- Purpose: hold the pan motor and the still half of a slip ring behind a camera's pan bearings.
- Datum: the pan axis (x, y = 0) and the bearing retainer's rear face (z = 0, rearward positive).
- Housing: a 36 mm bore, 1.4 mm deep, centres the frame. M3 threads at (±12.5, −7).
- Pan gear: 19.5 mm across, z = 2 to 5, with its nut up to z = 8 and the 10 mm spindle up to z = 9.
- Motor: axis at (0, 13.5), face at z = 12, boss 4 mm, M1.6 threads at x = ±4.5. Its pinion is 9.5 mm across and its hub reaches z = 8.2.
- Slip ring: 7.9 mm across, z = 14.5 to 24.5. Its leads stay soldered, so the frame must lift off over it.
- A sensor with leads, 4 mm across, stands at (7.5, −13.7) and stays in the housing.
- Circuit board behind: three M3 spacers at (0, −14.5) and (±12.5, 7).
- Motor torque: 0.15 N m. Dry. 60 a year.

Everything here hangs on the gear centres, so one milled aluminium piece locates both the motor and the housing.

It is a 35.94 mm disc, 12 mm long, hollowed from the front. A 21 mm round room, 10 mm deep, clears the gear, its nut and the spindle, and a 14 mm channel, open at the rim, clears the pinion. A 2 mm wall remains for the motor, with a 4.1 mm hole for its boss. Its screws sit 9 mm apart and take 0.15/0.009 = 17 N each.

A boss 14 mm across and 9 mm long carries the slip ring in an 8 mm bore, under a radial M3 set screw. The bore runs right through. With the set screw loosened, the frame slides off over the 7.9 mm slip ring and no lead is cut. A 4.6 mm notch, open to the rim, passes the sensor's leads in the same way.

Two M3 clearance holes run the full length to the housing, and three M3 threads, 7 mm deep, take the board's spacers.

The model, in OpenSCAD:

```openscad
// Pan frame. Carries the pan motor, and the slip ring's stator under a set screw; it comes off over the slip ring.
//
// Z runs rearward, as in the brief, but the brief's z = 0 lies at z = 59 here.

$fn = 96;

HOUSING_END = 58;
PAN_M = 0.5;
PAN_TEETH = 37;
MOTOR_TEETH = 17;
PAN_CENTRES = PAN_M * (PAN_TEETH + MOTOR_TEETH) / 2;
SLIP_RING_SEAT = 8;
FRAME_D = 36;
RETAINER_T = 1;
FRAME_WALL = 69;
FRAME_END = 71;
FRAME_BOSS_D = 14;
FRAME_BOSS_END = 80;
FRAME_HOLES = [[12.5, -7], [-12.5, -7]];
STANDOFF_HOLES = [[0, -14.5], [12.5, 7], [-12.5, 7]];
PAN_MOTOR_HOLES = [[4.5, PAN_CENTRES], [-4.5, PAN_CENTRES]];  // N20 gearmotor face
HOME = [7.5, -13.7];
HOME_SENSOR = [4, 15];
PITCH = [[1.6, 0.35], [2, 0.4], [2.5, 0.45], [3, 0.5], [4, 0.7], [5, 0.8], [6, 1]];
CLEAR = [[1.6, 1.8], [2, 2.4], [2.5, 2.9], [3, 3.4], [4, 4.5], [5, 5.5], [6, 6.6]];
EDGE = 0.3;
eps = 0.01;

front = HOUSING_END + RETAINER_T;


module at(points, z = 0) {
    for (p = points) translate([p[0], p[1], z]) children();
}

// A hole that goes down -Z from the origin.
module drilled(d, depth, point = false) {
    tip = point ? d / 2 * tan(20) : 0;
    rotate_extrude()
        polygon([[0, -depth - tip], [d / 2, -depth], [d / 2, eps], [0, eps]]);
}

// Cone at the mouth of a bore.
module lead_in(d, width, angle) {
    h = width / tan(angle);
    over = eps / tan(angle);
    translate([0, 0, -h - over])
        cylinder(r1 = d / 2 - eps, r2 = d / 2 + width + eps, h = h + 2 * over);
}

// Blind thread, over a core hole 2.5 pitches deeper.
module tapped(size, depth) {
    pitch = lookup(size, PITCH);
    drilled(size, depth);
    drilled(size - pitch, depth + 2.5 * pitch, point = true);
}

// Open to the rim, so that the pan drive lifts off past the index sensor's leads.
module index_notch() {
    hull()
        for (k = [1, 1.4])
            translate(k * HOME) circle(d = HOME_SENSOR[0] + 0.6);
}


difference() {
    union() {
        translate([0, 0, front])
            cylinder(r = FRAME_D / 2 - 0.03, h = FRAME_END - front);
        translate([0, 0, FRAME_END - eps])
            cylinder(d = FRAME_BOSS_D, h = FRAME_BOSS_END - FRAME_END + eps);
    }

    translate([0, 0, front - eps])
        linear_extrude(FRAME_WALL - front + eps) {
            circle(10.5);
            translate([-7, 0]) square([14, FRAME_D]);
        }

    translate([0, 0, FRAME_BOSS_END]) {
        drilled(SLIP_RING_SEAT, FRAME_BOSS_END - FRAME_WALL + eps);
        lead_in(SLIP_RING_SEAT, EDGE, 45);
    }

    // Stator screw
    translate([FRAME_BOSS_D / 2, 0, FRAME_BOSS_END - 3])
        rotate([0, 90, 0]) drilled(3, FRAME_BOSS_D / 2);

    at([[0, PAN_CENTRES]], FRAME_END) drilled(4.1, 3);
    at(PAN_MOTOR_HOLES, FRAME_END) drilled(lookup(1.6, CLEAR), 3);
    at(FRAME_HOLES, FRAME_END) drilled(lookup(3, CLEAR), FRAME_END - front + eps);

    translate([0, 0, front - eps])
        linear_extrude(FRAME_END - front + 2 * eps) index_notch();

    at(STANDOFF_HOLES, FRAME_END) tapped(3, 7);
}
```
